Please design the middle section of a tiny servo's clear blue body. It carries the gears above, and the motor, sensor and circuit board below. Datum: middle of the lower rim, z up; the upper rim is at 8.4. It must pass a 20.1 × 8.5 mm opening.

On the centre line:
- x = 5.15: motor, 6 mm can, front at z = 6.15, nose 2.4 × 0.6.
- x = −5.8: sensor, 5.8 mm square, its uppermost 0.9 mm a 5.6 mm round, top at 6.15, bush 2.2. A 6.5 mm gear above it, underside at 8.3, presses down with 30 N.
- x = −1.6: 1 mm steel pin, foot at 5.8; 6.4 mm gear, underside at 7.35.
- x = 2.225: 0.6 mm steel pin, foot at 6.4; gear resting at 7.2.

Two 1 mm screws pass at (2.4, ±3.1). The board, 10.6 × 5.9 × 0.8, notched round the lower pegs and the plastic about the screws, lies at x = −3.45, flush with the lower rim. Cover pegs: above 0.9 × 0.5 at (±8.85, ±3.05), below 1.2 × 1.7 at (±8.5, ±2.7). We need 200,000 a year; clear walls much under 1 mm fill badly.

All four axles have to be true to each other, so I put their seats in one deck, where a single mould insert can form them. The part is injection moulded in clear polycarbonate, 19.8 × 8.2 mm, with 0.6° of draft and no slides.

Walls and deck are 1.05 mm so that they fill. The large wheels would touch such walls, so I hollow them locally with 0.15 mm of clearance. This leaves 0.62 mm there. About 0.4 mm is left outside the screws, about 0.45 mm round the sockets of the upper pegs, only 0.25 mm on the screws' inner side at the lower rim, and 0.25 mm under the 0.6 mm pin; I accept all five as filling risks.

Pins, motor nose and sensor bush sit in bores with six small crush ribs, 0.08 mm tight across, which absorb scatter without stretching the plastic. The 1 mm pin also gets a boss below and a pad above, for 1.55 mm of seat.

The 30 N lands on a raised crescent round the sensor's bush, cut away where the neighbouring wheel turns. Its 3.8 mm² sees about 8 MPa. A rib beside the sensor stops it turning and continues down both walls as the board's rest.

CAD program (build123d, mm):

```python
"""Middle case. Origin in the middle of its lower rim."""

import math
from collections import namedtuple
from build123d import *

LENGTH = 19.8
WIDTH = 8.2
LOWER_SEAM = 5.1
UPPER_SEAM = 13.5
WALL = 1.05
CORNER = 0.5
INNER_CORNER = 0.25
DRAFT = 0.6
OUTPUT_X = (WIDTH - LENGTH) / 2
BOSS_D = 1.9
UPPER_PEG_D = 0.9
UPPER_PEG_L = 0.5
LOWER_PEG_D, LOWER_PEG_L, LOWER_PEG_INSET = 1.2, 1.7, 1.4
DECK = 12.3  # top of the gear deck
CEILING = DECK - WALL
FIT = 0.02
SEAT_FIT = 0.01  # play of what stands in a seat, before its crush ribs
LOOSE_FIT = 0.1  # play of the pegs, and the glue line round the motor
END_PLAY = 0.2  # over each stack of gears; four sizes at most set it, so it lies between 0.08 and 0.32
ROOM = 0.15  # between what must not meet when the case is screwed shut
CRUSH, RIB_D, RIBS = 0.04, 0.2, 6  # crush ribs of the press fits, 0.08 tight across
LEAD_IN = 0.1
SCREW_D = 1
SCREW_X = 2.4
SCREW_Y = WIDTH / 2 - SCREW_D
SCREW_CLEAR_D = 1.05
COLUMN_D, COLUMN_REACH = 4.4, 0.85  # each screw runs in a bulge of the wall, which reaches this far past its axis
SCREW_PLACES = [(SCREW_X, -SCREW_Y), (SCREW_X, SCREW_Y)]
COLUMN_PLACES = [(SCREW_X, side * (SCREW_Y - COLUMN_REACH + COLUMN_D / 2)) for side in (-1, 1)]
Mesh = namedtuple("Mesh", "module pinion wheel shift face centres")
AXLE_PITCH = 4.2  # from the sensor's axis to the 1 mm pin
MESHES = [
    Mesh(0.15, 9, 30, 0.1, 0.7, 2.925),
    Mesh(0.15, 10, 41, 0.1, 0.6, 3.825),
    Mesh(0.2, 11, 31, 0.3, 1.05, AXLE_PITCH),
    Mesh(0.2, 13, 29, 0.2, 1.7, AXLE_PITCH),
    Mesh(0.25, 11, 23, 0.1, 2.95, AXLE_PITCH),
]
WHEEL_GAP = END_PLAY + ROOM
STACK = [DECK + ROOM + sum(mesh.face + WHEEL_GAP for mesh in MESHES[1:k]) for k in range(1, len(MESHES))]
LEVELS = [STACK[1], *STACK]  # underside of each wheel; the first gear stands pinion down, its wheel level with the third
MAIN_PIN_X = OUTPUT_X + AXLE_PITCH
FIRST_PIN_X = MAIN_PIN_X + MESHES[1].centres
MOTOR_X = FIRST_PIN_X + MESHES[0].centres
MAIN_PIN_D = 1
MAIN_PIN_Z = 10.9
FIRST_PIN_D = 0.6
FIRST_PIN_Z = 11.5
THRUST_SEAT_D, THRUST_FOOT_D = 3.4, 5  # under the third gear
MOTOR_D = 6
MOTOR_NOSE_D = 2.4
MOTOR_POCKET_L = 3
POT_W = 5.8
POT_CAP_H = 0.9
POT_BUSH_D = 2.2
POT_KEY_H = 2
BOARD_W = 5.9
BOARD_T = 0.8
BOARD_Z = LOWER_SEAM
BOARD_TOP = BOARD_Z + BOARD_T
BOARD_RIB_X, BOARD_RIB_W, BOARD_REST = OUTPUT_X + POT_W / 2 + LOOSE_FIT, 1.2, 0.7
SLOPE = math.tan(math.radians(DRAFT))
ON = (Align.CENTER, Align.CENTER, Align.MIN)
UNDER = (Align.CENTER, Align.CENTER, Align.MAX)
FROM_LEFT = (Align.MIN, Align.CENTER)


def corners(inset):
    return GridLocations(LENGTH - 2 * inset, WIDTH - 2 * inset, 2, 2)


def standing(d, height, mode=Mode.ADD):
    """A drafted round that rises from the current locations, d across at its top."""
    Cone(d / 2 + SLOPE * height, d / 2, height, align=ON, mode=mode)


def hanging(d, height, mode=Mode.ADD):
    """A drafted round that hangs from the current locations, d across at its lower end."""
    Cone(d / 2, d / 2 + SLOPE * height, height, align=UNDER, mode=mode)


def mouth(d, size=LEAD_IN):
    """A lead-in chamfer at the current locations, for a hole of diameter d that opens up or down."""
    Cone(d / 2 + size, d / 2 - size, 2 * size, align=ON, mode=Mode.SUBTRACT)
    Cone(d / 2 - size, d / 2 + size, 2 * size, align=UNDER, mode=Mode.SUBTRACT)


def ribbed_bore(d, play=SEAT_FIT):
    """A press fit for a shaft of diameter d: crush ribs take up the scatter without stretching the hub."""
    with BuildSketch() as bore:
        Circle((d + play) / 2)
        with PolarLocations((d + RIB_D) / 2 - CRUSH, RIBS):
            Circle(RIB_D / 2, mode=Mode.SUBTRACT)
    return bore.sketch


def tip_radius(module, teeth, shift):
    return module * (teeth / 2 + 1 + shift)


def wheel_shift(mesh):
    """The wheel's shift makes up the centre distance."""
    return mesh.centres / mesh.module - (mesh.pinion + mesh.wheel) / 2 - mesh.shift


def wheel_room(mesh):
    """The diameter that the case leaves free round a wheel."""
    return 2 * (tip_radius(mesh.module, mesh.wheel, wheel_shift(mesh)) + ROOM)


height, deck, ceiling = UPPER_SEAM - LOWER_SEAM, DECK - LOWER_SEAM, CEILING - LOWER_SEAM
rim = WALL + SLOPE * height
thrust_seat = LEVELS[2] - DECK
with BuildPart() as case:
    with BuildSketch():
        RectangleRounded(LENGTH, WIDTH, CORNER)
    extrude(amount=height, taper=DRAFT)
    # Room under the deck
    with BuildPart(mode=Mode.SUBTRACT):
        with BuildSketch():
            RectangleRounded(LENGTH - 2 * WALL, WIDTH - 2 * WALL, INNER_CORNER)
        extrude(amount=ceiling, taper=DRAFT)
        # Lead-in for the board
        with BuildSketch():
            RectangleRounded(LENGTH - 2 * (WALL - ROOM), WIDTH - 2 * (WALL - ROOM), INNER_CORNER + ROOM)
        extrude(amount=2 * ROOM, taper=40)
        with Locations((0, 0, ceiling)):
            with Locations(*COLUMN_PLACES):
                hanging(COLUMN_D, ceiling, Mode.SUBTRACT)
            with corners(WALL):
                hanging(BOSS_D, POT_CAP_H - ROOM, Mode.SUBTRACT)
            with Locations((MAIN_PIN_X, 0)):
                hanging(BOSS_D, CEILING - MAIN_PIN_Z + WALL, Mode.SUBTRACT)
        # Motor pocket, and the rib that keys the potentiometer and runs down both walls as the board's seat
        with BuildSketch(Plane.XY.offset(ceiling)):
            with Locations((MOTOR_X - MOTOR_D / 2 - WALL - LOOSE_FIT, 0)):
                Rectangle(WIDTH, WIDTH, align=FROM_LEFT)
        extrude(amount=-MOTOR_POCKET_L, taper=DRAFT, mode=Mode.SUBTRACT)
        with BuildSketch(Plane.XY.offset(ceiling)):
            with Locations((BOARD_RIB_X, 0)):
                Rectangle(BOARD_RIB_W, WIDTH, align=FROM_LEFT)
        extrude(amount=-POT_KEY_H, taper=DRAFT, mode=Mode.SUBTRACT)
        with BuildSketch(Plane.XY.offset(ceiling)):
            with Locations((BOARD_RIB_X, 0)):
                Rectangle(BOARD_RIB_W, WIDTH, align=FROM_LEFT)
            Rectangle(LENGTH, BOARD_W - 2 * (BOARD_REST + ROOM), mode=Mode.SUBTRACT)
        extrude(amount=BOARD_TOP - CEILING, taper=DRAFT, mode=Mode.SUBTRACT)
    # Well over the deck, hollowed round the second and third wheel, with the sockets of the top cover's pegs
    with BuildPart(mode=Mode.SUBTRACT):
        with BuildSketch(Plane.XY.offset(height)):
            RectangleRounded(LENGTH - 2 * rim, WIDTH - 2 * rim, INNER_CORNER)
        extrude(amount=deck - height, taper=DRAFT)
        with Locations((0, 0, deck)), corners(WALL):
            standing(BOSS_D, height - deck, Mode.SUBTRACT)
        with Locations((MAIN_PIN_X, 0, height)):
            hanging(wheel_room(MESHES[1]), height - deck)
        with Locations((OUTPUT_X, 0, height)):
            hanging(wheel_room(MESHES[2]), UPPER_SEAM - LEVELS[2] + ROOM)
    with Locations((0, 0, height)), corners(WALL):
        Cylinder((UPPER_PEG_D + LOOSE_FIT) / 2, UPPER_PEG_L + ROOM, align=UNDER, mode=Mode.SUBTRACT)
    # Sockets of the bottom cover's pegs
    with corners(LOWER_PEG_INSET):
        Cylinder((LOWER_PEG_D + LOOSE_FIT) / 2, LOWER_PEG_L + ROOM, align=ON, mode=Mode.SUBTRACT)
    # Round pad under the second gear, and the ribbed seats that hold both pins upright
    with Locations((MAIN_PIN_X, 0, deck)):
        standing(BOSS_D, LEVELS[1] - DECK)
    for x, d, foot, top in ((MAIN_PIN_X, MAIN_PIN_D, MAIN_PIN_Z, LEVELS[1]), (FIRST_PIN_X, FIRST_PIN_D, FIRST_PIN_Z, DECK)):
        extrude(Pos(x, 0, foot - LOWER_SEAM) * ribbed_bore(d), amount=top - foot, mode=Mode.SUBTRACT)
        with Locations((x, 0, top - LOWER_SEAM)):
            mouth(d + SEAT_FIT)
    # Thrust seat, open toward the second wheel: a push on the output comes down on it through the third gear's hub
    with BuildPart():
        with Locations((OUTPUT_X, 0, deck)):
            Cone(THRUST_FOOT_D / 2, THRUST_SEAT_D / 2, thrust_seat, align=ON)
        with Locations((OUTPUT_X, 0, deck + thrust_seat)):
            hanging(POT_BUSH_D + FIT, thrust_seat, Mode.SUBTRACT)
        with Locations((MAIN_PIN_X, 0, deck + thrust_seat)):
            hanging(wheel_room(MESHES[1]), thrust_seat, Mode.SUBTRACT)
    # Ribbed seats that centre the potentiometer's bush and the motor's nose; the can lies free in its glue
    for x, d in ((OUTPUT_X, POT_BUSH_D), (MOTOR_X, MOTOR_NOSE_D)):
        extrude(Pos(x, 0, ceiling) * ribbed_bore(d), amount=WALL, mode=Mode.SUBTRACT)
        with Locations((x, 0, ceiling)):
            mouth(d + SEAT_FIT)
    with Locations((MOTOR_X, 0)):
        standing(MOTOR_D + 2 * LOOSE_FIT, ceiling, Mode.SUBTRACT)
    # Ways of the case screws
    with Locations(*SCREW_PLACES):
        standing(SCREW_CLEAR_D, deck, Mode.SUBTRACT)
    with Locations((0, 0, height)), Locations(*SCREW_PLACES):
        hanging(SCREW_CLEAR_D, height - deck, Mode.SUBTRACT)

result = case.part
```
